- Job: bolts a stepper motor to its machine and holds the front bearing.
- Datum: the core's front face, on the shaft axis, measured forwards.
- Core: 56.6 square with grooved corners, honed bore 32.16; the rotor inside has a 0.08 air gap and its front end at -3.1.
- Bearing: 22 × 7, from 0.2 to 7.2, with its outer ring pushed forwards.
- End turns: from radius 17.1 to 25.4, reaching 5.9 forwards.
- Shaft: 8 mm, ending at 29.6 and 21 past the mounting face.
- Machine: NEMA 23, with a 38.1 bore for a collar 1.6 high and four M5 cap screws on a 66.6 circle, heads on the motor side.
- Four M3 cap screws, heads forwards, clamp the motor at (24.5, 15.8), seen from the front, and each quarter turn.
- Loads: 62 N radial at the bearing, 100 N forwards, 1.7 N m; 300 N forwards in a drop.
- IP41 at the shaft. Yearly need: 10,000.

The shaft puts the flange face 8.6 ahead of the core, so flange, winding room and bearing must share that length. The end turns sit in a ring-shaped room 6.5 deep, which leaves a 2.1 mm web. The bearing pocket goes 7.2 deep in the middle, where the collar adds 1.6 of metal in front.

Aluminium is die-cast for this shape, then turned where it matters. Pocket and spigot are cut in one setting, because the rotor has only 0.08 mm of air. The 32.13 spigot enters the core's bore by 2 mm.

A relief 18 across and 0.5 deep leaves a shoulder that touches only the bearing's outer ring, and the forward load goes there. The shaft hole is 8.6, a gap of 0.3 all round, which keeps out a 1 mm wire without rubbing.

The flange is 5 thick, and grooved corners behind it clear the M5 heads by about 0.3. The M3 heads are sunk 3.3, below the mounting face.

The model, in FreeCAD:

```python
"""Front shield. z = 0 is the core's front face; forwards is -z, and y points down. Names that end in _X count forwards from the mounting face."""

import math
import FreeCAD as App
import Part
from FreeCAD import Vector

FLANGE_W, FLANGE_T, FLANGE_R = 57, 5, 4.5
COLLAR_D, COLLAR_H = 38.1, 1.6  # centring collar
MOUNT_PCD, MOUNT_D = 66.6, 5.2
FRONT_L = 8.6
CORE_W = 56.6
GROOVE_WALL, GROOVE_R, SHOULDER_R = 18.9, 4.6, 3.2  # corner grooves; they clear the head of an M5 cap screw by 0.3
FRONT_DRAFT = 1.3
CORE_FRONT_X = -FRONT_L
POLES = 6
SHOE_R = 18.2
TIE_AT = (24.5, 15.8)
TIE_HOLE = 3.4
TIE_SINK_D, TIE_SINK = 6, 3.3
ROTOR_D = 32
AIR_GAP = 0.08
BORE_D = ROTOR_D + 2 * AIR_GAP
SEAT_INSET = 2.5
SEAT_FRONT_X = CORE_FRONT_X - SEAT_INSET
SPACER_L = 2.7
BEARING_D = 22
BEARING_W = 7
FRONT_BEARING_X = SEAT_FRONT_X + SPACER_L
STOCK, GATE_STOCK = 0.4, 0.6  # left on cast faces for machining; more on the face that takes the gate
FIT = 0.03  # comes off the spigot that enters the core
LEAD_IN, CAST_R, ROOT_R = 0.3, 0.8, 0.5
ROOM_R = 25.7
FRONT_WEB = 2.1
CORE_DRAFT = 2
BOSS_D, RIB_W, SPIGOT_H, SPIGOT_RELIEF = 28, 6, 2, 0.3
SHAFT_HOLE, RELIEF_D, RELIEF_H = 8.6, 18, 0.5
THROUGH = 20  # longer than the shield


def lean(length, degrees):
    return length * math.tan(math.radians(degrees))


def polar(radius, degrees):
    return radius * math.cos(math.radians(degrees)), radius * math.sin(math.radians(degrees))


TIE_HOLES = [(TIE_AT[0], TIE_AT[1]), (-TIE_AT[1], TIE_AT[0]), (-TIE_AT[0], -TIE_AT[1]), (TIE_AT[1], -TIE_AT[0])]
MOUNT_HOLES = [polar(MOUNT_PCD / 2, 45 + 90 * k) for k in range(4)]


def turned(*points):
    """A body of revolution about z through (radius, z) points."""
    profile = [Vector(r, 0, z) for r, z in points]
    face = Part.Face(Part.makePolygon(profile + profile[:1]))
    return face.revolve(Vector(0, 0, 0), Vector(0, 0, 1), 360)


def arc(a, b, c):
    return Part.Arc(a, b, c).toShape()


def line(a, b):
    return Part.LineSegment(a, b).toShape()


def rounded(corners, z):
    """A closed wire at height z through square corners, each given as (x, y, radius)."""
    points = [Vector(x, y, z) for x, y, r in corners]
    arcs = []
    for i, (x, y, r) in enumerate(corners):
        p = points[i]
        u = (points[i - 1] - p).normalize()
        v = (points[(i + 1) % len(points)] - p).normalize()
        arcs.append((p + u * r, p + (u + v) * (r * (1 - math.sqrt(0.5))), p + v * r))
    edges = []
    for i, (a, b, c) in enumerate(arcs):
        edges += [arc(a, b, c), line(c, arcs[(i + 1) % len(arcs)][0])]
    return Part.Wire(edges)


def drafted(outline, amount, angle, z=0.0, grow=0.0):
    """The outline, laid at height z and extruded up, with its sides leaning in by the draft angle."""
    return Part.makeLoft([outline(grow, z), outline(grow - lean(amount, angle), z + amount)], True, True)


def flange_outline(grow, z):
    half, r = FLANGE_W / 2 + grow, FLANGE_R + grow
    return rounded([(half, -half, r), (half, half, r), (-half, half, r), (-half, -half, r)], z)


def core_outline(grow, z):
    """The square with four grooved corners that the core and this shield share."""
    half, wall = CORE_W / 2 + grow, GROOVE_WALL + grow
    shoulder, groove = SHOULDER_R + grow, GROOVE_R - grow
    return rounded([
        (half, -wall, shoulder), (half, wall, shoulder), (wall, wall, groove),
        (wall, half, shoulder), (-wall, half, shoulder), (-wall, wall, groove),
        (-half, wall, shoulder), (-half, -wall, shoulder), (-wall, -wall, groove),
        (-wall, -half, shoulder), (wall, -half, shoulder), (wall, -wall, groove),
    ], z)


def bearing_boss(height):
    """Stands on z = 0. Its six ribs reach the stator's poles and are turned to a spigot."""
    root = lean(height, CORE_DRAFT)
    side, hub, end = RIB_W / 2 + root, BOSS_D / 2 + root, BORE_D / 2 + STOCK + root
    fillet_r = 1
    # centres of the fillets at a rib's end and at its foot
    end_x, end_y = math.sqrt((end - fillet_r) ** 2 - (side - fillet_r) ** 2), side - fillet_r
    foot_x, foot_y = math.sqrt((hub + fillet_r) ** 2 - (side + fillet_r) ** 2), side + fillet_r
    end_a = math.degrees(math.atan2(end_y, end_x))
    foot_a = math.degrees(math.atan2(foot_y, foot_x))

    def outline(grow, z):
        half_rib = []
        for angle in (end_a, (end_a + 90) / 2, 90):
            dx, dy = polar(fillet_r + grow, angle)
            half_rib.append((end_x + dx, end_y + dy))
        for angle in (270, 225 + foot_a / 2, 180 + foot_a):
            dx, dy = polar(fillet_r - grow, angle)
            half_rib.append((foot_x + dx, foot_y + dy))
        rib = [Vector(x, -y, z) for x, y in reversed(half_rib)]
        rib.append(Vector(end + grow, 0, z))
        rib += [Vector(x, y, z) for x, y in half_rib]
        x, y = polar(hub + grow, 180 / POLES)
        rib.append(Vector(x, y, z))

        ribs = []
        for k in range(POLES):
            turn = App.Rotation(Vector(0, 0, 1), 360 / POLES * k)
            ribs.append([turn.multVec(p) for p in rib])
        edges = []
        for k, p in enumerate(ribs):
            edges += [
                arc(p[0], p[1], p[2]),
                line(p[2], p[3]),
                arc(p[3], p[4], p[5]),
                arc(p[5], p[6], p[7]),
                arc(p[7], p[8], p[9]),
                line(p[9], p[10]),
                arc(p[10], p[11], p[12]),
                arc(p[12], p[13], ribs[(k + 1) % POLES][0]),
            ]
        return Part.Wire(edges)

    return drafted(outline, height, CORE_DRAFT)


def boss_root(shield, floor):
    return [e for e in shield.Edges
            if all(abs(v.Z - floor) < 0.01 and math.hypot(v.X, v.Y) < SHOE_R for v in e.Vertexes)]


def cored_hole(diameter, depth, top, floor_r=0.0):
    """A tapered hole down from z = top."""
    hole = Part.makeCone(diameter / 2 - lean(depth, CORE_DRAFT), diameter / 2, depth, Vector(0, 0, top - depth))
    if floor_r:
        hole = hole.makeFillet(floor_r, [min(hole.Edges, key=lambda e: e.CenterOfMass.z)])
    return hole


def shield_body(length, flange_t, angle):
    """The outside of a shield as cast, with stock on both ends: a square flange, and the grooved body that narrows from it to the stator at z = 0."""
    grow, start = lean(GATE_STOCK, angle), -length - GATE_STOCK
    flange = drafted(flange_outline, GATE_STOCK + flange_t, angle, start, grow)
    core = drafted(core_outline, STOCK - start, angle, start, (FLANGE_W - CORE_W) / 2 + grow)
    return flange.fuse(core).removeSplitter()


def stator_seat(depth):
    """What the lathe takes from a shield's inner side: the joint face at z = 0, the spigot above it, and a bearing pocket of that depth."""
    spigot, pocket = (BORE_D - FIT) / 2, BEARING_D / 2
    return turned((0, -depth), (pocket, -depth), (pocket, SPIGOT_H - LEAD_IN), (pocket + LEAD_IN, SPIGOT_H), (spigot - LEAD_IN, SPIGOT_H), (spigot, SPIGOT_H - LEAD_IN),
                  (spigot, -SPIGOT_RELIEF), (SHOE_R, -SPIGOT_RELIEF), (SHOE_R, 0), (FLANGE_W, 0), (FLANGE_W, 5), (0, 5))


def spigot_face(diameter, height):
    """What the lathe takes from a shield's outer side: the face at z = 0, round a spigot."""
    r = diameter / 2
    return turned((0, height), (r - LEAD_IN, height), (r, height - LEAD_IN), (r, 0), (FLANGE_W, 0), (FLANGE_W, height + 2), (0, height + 2))


FRONT_POCKET = FRONT_BEARING_X + BEARING_W - CORE_FRONT_X  # depth of the bearing pocket from the joint face


def front_shield_casting():
    """z = 0 is the face toward the stator, and the flange lies below it."""
    tip, floor = SPIGOT_H + STOCK, FRONT_WEB - FRONT_L
    casting = shield_body(FRONT_L, FLANGE_T, FRONT_DRAFT)
    collar_r, collar_h = COLLAR_D / 2 + GATE_STOCK, COLLAR_H + STOCK - GATE_STOCK
    collar = Part.makeCone(collar_r, collar_r - lean(collar_h, 5), collar_h,
                           Vector(0, 0, -FRONT_L - GATE_STOCK), Vector(0, 0, -1))
    casting = casting.fuse(collar).removeSplitter()
    casting = casting.cut(cored_hole(2 * ROOM_R, STOCK - floor, STOCK, CAST_R))  # room for the end turns
    boss = bearing_boss(tip - floor).translated(Vector(0, 0, floor))
    casting = casting.fuse(boss).removeSplitter()
    casting = casting.makeFillet(ROOT_R, boss_root(casting, floor))
    casting = casting.cut(cored_hole(BEARING_D - 1.5 * STOCK, tip + FRONT_POCKET - STOCK, tip))
    return casting.cut(cored_hole(SHAFT_HOLE - STOCK / 2, 2 * FRONT_L, tip))


shield = front_shield_casting()
shield = shield.cut(stator_seat(FRONT_POCKET))
relief_depth = FRONT_POCKET + RELIEF_H
shield = shield.cut(Part.makeCylinder(RELIEF_D / 2, relief_depth, Vector(0, 0, -relief_depth)))  # the shoulder meets the outer ring only
shield = shield.cut(Part.makeCylinder(SHAFT_HOLE / 2, 2 * THROUGH, Vector(0, 0, -THROUGH)))

# the outer side, worked with the shield turned over
outer = [spigot_face(COLLAR_D, COLLAR_H)]
for x, y in MOUNT_HOLES:
    outer.append(Part.makeCylinder(MOUNT_D / 2, 2 * THROUGH, Vector(x, y, -THROUGH)))
for x, y in TIE_HOLES:
    outer.append(Part.makeCylinder(TIE_HOLE / 2, THROUGH, Vector(x, y, -THROUGH)))
    outer.append(Part.makeCylinder(TIE_SINK_D / 2, TIE_SINK + 1, Vector(x, y, -TIE_SINK)))
turned_over = App.Placement(Vector(0, 0, -FRONT_L), App.Rotation(Vector(1, 0, 0), 180)).toMatrix()
for tool in outer:
    shield = shield.cut(tool.transformed(turned_over))

result = shield.removeSplitter()
Part.show(result)
```
